Two parallel shafts across a robot's frame raise its lifting table; each swings 60° and keeps a crank on its left end in step with one on its right. Measured from the shaft's middle, spherical bearings with a 30 mm bore and 22 mm wide balls are centred 119 mm to each side. The cranks are 20 mm thick, with a 24 mm square hole, and lie from 130.5 to 150.5 mm. Nothing may stop a crank from being clamped endwise from outside. The worst end passes 180 N m, and takes 3.5 kN across the shaft at 158.5 mm. The shafts work in dry halls, and 400 are needed a year.

Both cranks must point the same way under load, so each end is milled to a square of 23.92 mm, which slides into the 24 mm hole. The load takes up the 0.08 mm of play in one direction.

The square is the weakest section. Counting only the round inside it, 180 N m gives 67 MPa of shear. The side load acts 28 mm beyond the shoulder and gives 3,500 x 28 / 1,344 = 73 MPa in bending. C45 leaves room for the notch effect of the shoulder.

The shaft is 300 mm long and ends 0.5 mm inside each crank's outer face, so a washer and an M10 screw in the tapped end clamp the crank against the shoulder.

It is turned from bar with grinding stock, tapped, milled, induction-hardened and ground to 29.96 mm, an easy sliding fit in the bearings.

The part in CadQuery (millimetres):

```python
"""Rock shaft. It stands on one end at z = 0; its middle is at z = 150."""

import cadquery as cq

WALL_T = 5
BAY = 115  # inner face of the walls
WALL_Y = BAY + WALL_T
LEAD = 0.8  # chamfer on the shaft's ends
SHAFT_D, SQUARE, RUNNING = 30, 24, 0.04  # RUNNING comes off each shaft
SQUARE_PLAY = 0.08  # comes off a shaft's milled square, which slides into a broached hole
SHAFT_BUSH = (30, 47, 18, 22, 40.7)
COLLAR_L = 8
CRANK_T = 20
CRANK_Y = WALL_Y + COLLAR_L + (SHAFT_BUSH[3] - SHAFT_BUSH[2]) / 2 + 0.5
SQUARE_L = CRANK_T - 0.5  # short of the crank's face, so that the end screw clamps it
SHAFT_L = 2 * (CRANK_Y + SQUARE_L)
END_TAP = 20


def tapped_ends(bar, thread=8):
    """A blind tapped hole in each end of a bar that stands on z = 0."""
    for end in ("<Z", ">Z"):
        bar = bar.faces(end).workplane(origin=(0, 0, 0)).hole(thread, END_TAP)
    return bar


around_square = (
    cq.Workplane("XY")
    .circle(SHAFT_D)
    .rect(SQUARE - SQUARE_PLAY, SQUARE - SQUARE_PLAY)
    .extrude(SQUARE_L)
)

shaft = (
    cq.Workplane("XY")
    .circle((SHAFT_D - RUNNING) / 2)
    .extrude(SHAFT_L)
    .cut(around_square)
    .cut(around_square.translate((0, 0, SHAFT_L - SQUARE_L)))
    .faces("<Z or >Z")
    .edges()
    .chamfer(LEAD)
)

result = tapped_ends(shaft, 10)
```
